Two arms turn on a dividing head's hole plate to mark off a number of holes, and this is the upper one; it runs on a 19.96 mm spigot and needs a straight edge on a line through the axis, past hole circles that reach out to 46 mm. Heights are from the plate's face: the lower arm's ring is 2 mm high and 20 mm in radius, its blade begins 20.2 mm from the axis and is 3.8 mm high, and a 9 mm washer on that blade, centred 22.6 mm out, must clamp the two arms together. A spring clip presses from above with about 20 N at 4 mm height, coolant is about, and 1,200 are made yearly.

My ring has to lie on the lower ring and turn inside the other blade, so it fills the height from 2 to 4 mm at 20 mm radius. It stands 0.2 mm above the lower arm's blade, so the washer squeezes the ring before it meets that blade.

The blade drops down beside the ring to near the plate. Its underside stops 0.2 mm above the face; if it touched, the ring would not sit on the lower one and the clip's pressure would tilt the arm.

The blade is 9 mm wide and runs out to 49 mm, past the last circle. Its counting edge lies on the radius, with a 2 mm bevel on top from 27 mm outward. The bore is 20.06 mm, for a free turn on the spigot.

I mill it from mild steel flat bar and nickel-plate it against coolant.

CAD program (CadQuery, mm):

```python
"""Outer arm. Its blade stands clear of the plate, so that its ring bears on the inner one."""

import cadquery as cq

PLATE_D = 98
SPIGOT_D = 20
RING_R = 20
ARM_BORE = SPIGOT_D + 0.06
ARM_T = 4
ARM_W = 9
ARM_GAP = 0.2
ARM_BEVEL = 2
ARM_BEVEL_AT = 27


def arm_outline():
    """Ring and blade; the blade's counting edge lies on +x."""
    return (
        cq.Sketch()
        .push([(PLATE_D / 4, -ARM_W / 2)])
        .rect(PLATE_D / 2, ARM_W)
        .reset()
        .circle(PLATE_D / 2, mode="i")
        .circle(RING_R)
        .circle(ARM_BORE / 2, mode="s")
        .clean()
    )


step = cq.Workplane("XY").circle(RING_R + ARM_GAP).extrude(ARM_T / 2)

bevel = (
    cq.Workplane("YZ", origin=(ARM_BEVEL_AT, 0, ARM_T))
    .polyline([(0, 0), (-ARM_BEVEL, 0), (0, -ARM_BEVEL)])
    .close()
    .extrude(PLATE_D / 2)
)

bevel_end = (
    cq.Workplane("XZ", origin=(ARM_BEVEL_AT, 0, ARM_T))
    .polyline([(0, 0), (ARM_BEVEL, 0), (0, -ARM_BEVEL)])
    .close()
    .revolve(360, (0, 0, 0), (0, 1, 0))
)

arm = (
    cq.Workplane("XY", origin=(0, 0, ARM_GAP))
    .placeSketch(arm_outline())
    .extrude(ARM_T - ARM_GAP)
    .cut(step)
    .cut(bevel)
    .cut(bevel_end)
)

result = arm
```
